To come off a robot arm quickly, a gripper has a mount that slides over a round plate on the arm and is fixed from the side. This part is the gripper's half. Datum: the gripper's rear face, z = 0, on the mount's axis; mm.
- Gripper: centring ring Ø39.9, 2 high; peg Ø3.9, 2 high, at (-25, 0); M3 inserts at (±11, ±24).
- Housing screws with 5.5 heads at (±23.5, 16) must stay reachable.
- Arm plate: Ø64.94, from z = 3 to the arm's flange at z = 9.5. Its Ø6 dowel at (0, 25) reaches down to z = 0.3.
- Three radial M3 threads in the plate at 20°, 160° and 270°, at z = 6.
- Dowel and peg set the angle only; it must go on one way.
- Torque about the axis: 1 N m. Low mass counts.
- 1,500 a year.

Two round fits must share one axis, so the cup is turned, with both bores and the floor cut in one chucking. Aluminium 6061-T6 keeps it light, and it is anodised.

The 65 mm bore slides over the plate with 0.06 mm of play, and the 40 mm hole fits the housing's ring. These two do the centring. Dowel and peg therefore stand in radial slots, 6.05 and 4 mm wide and 0.5 mm longer than wide, so they fix the angle without fighting the bores. At 25 mm radius, 1 N m puts 40 N on the dowel.

The floor is 3 mm thick and takes countersunk M3 heads flush, so the plate can lie flat on it. The rim stops 0.5 mm short of the arm's flange. It is 3 mm thick, with small flats under the side screws' heads. Two 6 mm holes leave the housing screws within reach.

CAD program (CadQuery, mm):

```python
"""Adapter cup. Stays on the gripper; the arm plate's dowel clocks it, so that it goes on one way only."""

import cadquery as cq

COVER_SCREW = (23.5, 6)
WRIST_Y = -10
BOLT_CIRCLE = 50
DOWEL_D = 6
CUP_D, CUP_BORE, CUP_FLOOR, CUP_RIM, CUP_HOLE = 71, 65, 3, 6, 40
DOWEL_SLOT_W = DOWEL_D + 0.05
SLOT_TRAVEL, DOWEL_LEAD, PEG_LEAD = 0.5, 0.3, 0.5  # dowel and peg only clock the cup: they stand in radial slots, whose widths hold +-0.02
SIDE_SCREWS, SIDE_SCREW_Z = (20, 160, 270), 3  # their angles, and their height over the floor
SIDE_FLAT = 35.1
SIDE_HOLE_D = 3.2
CUP_SCREW, CUP_SCREW_HOLE_D, CUP_SINK_D, ACCESS_D = (11, 24), 3.4, 6.72, 6  # the access holes let the housing screws through
PEG = (-25, 0)
PEG_D = 4


def both(*points):
    """Each point and its mirror image across the middle."""
    return [(side * x, y) for x, y in points for side in (1, -1)]


CUP_HOLES = both(CUP_SCREW, (CUP_SCREW[0], -CUP_SCREW[1]))
ACCESS_HOLES = both((COVER_SCREW[0], COVER_SCREW[1] - WRIST_Y))
DOWEL = (0, BOLT_CIRCLE / 2)

EDGE = 0.4  # chamfers and lead-ins of the turned pieces
CUP_TOP = CUP_FLOOR + CUP_RIM
CUP_OUTSIDE = [(CUP_D / 2 - EDGE, 0), (CUP_D / 2, EDGE), (CUP_D / 2, CUP_TOP - EDGE), (CUP_D / 2 - EDGE, CUP_TOP)]
CUP_INSIDE = [(CUP_BORE / 2 + EDGE, CUP_TOP), (CUP_BORE / 2, CUP_TOP - EDGE), (CUP_BORE / 2, CUP_FLOOR), (CUP_HOLE / 2, CUP_FLOOR), (CUP_HOLE / 2, EDGE), (CUP_HOLE / 2 + EDGE, 0)]

cup = cq.Workplane("XZ").polyline(CUP_OUTSIDE + CUP_INSIDE).close().revolve(360, (0, 0, 0), (0, 1, 0))

# slots and holes, from the top of the floor
cup = (
    cup.copyWorkplane(cq.Workplane("XY", origin=(0, 0, CUP_FLOOR)))
    .pushPoints([DOWEL])
    .slot2D(SLOT_TRAVEL + DOWEL_SLOT_W, DOWEL_SLOT_W, 90)
    .cutBlind(-CUP_FLOOR)
    .pushPoints([PEG])
    .slot2D(SLOT_TRAVEL + PEG_D, PEG_D)
    .cutBlind(-CUP_FLOOR)
    .pushPoints([DOWEL])
    .slot2D(SLOT_TRAVEL + DOWEL_SLOT_W + 2 * DOWEL_LEAD, DOWEL_SLOT_W + 2 * DOWEL_LEAD, 90)
    .cutBlind(-DOWEL_LEAD, taper=45)
    .pushPoints(ACCESS_HOLES)
    .hole(ACCESS_D)
    .pushPoints(CUP_HOLES)
    .cskHole(CUP_SCREW_HOLE_D, CUP_SINK_D, 90)
)

# lead-in of the peg, from below
cup = cup.cut(cq.Workplane(obj=cq.Solid.makeCone(PEG_D / 2 + PEG_LEAD, PEG_D / 2, PEG_LEAD, cq.Vector(*PEG, 0))))

side_screw = (
    cq.Workplane("YZ", origin=(SIDE_FLAT, 0, CUP_FLOOR + SIDE_SCREW_Z))
    .rect(CUP_D / 4, 2 * SIDE_SCREW_Z)
    .extrude(1)  # flat under the head
    .circle(SIDE_HOLE_D / 2)
    .extrude(-((CUP_D - CUP_BORE) / 2 + 0.5))
)
for angle in SIDE_SCREWS:
    cup = cup.cut(side_screw.rotate((0, 0, 0), (0, 0, 1), angle))

result = cup
```
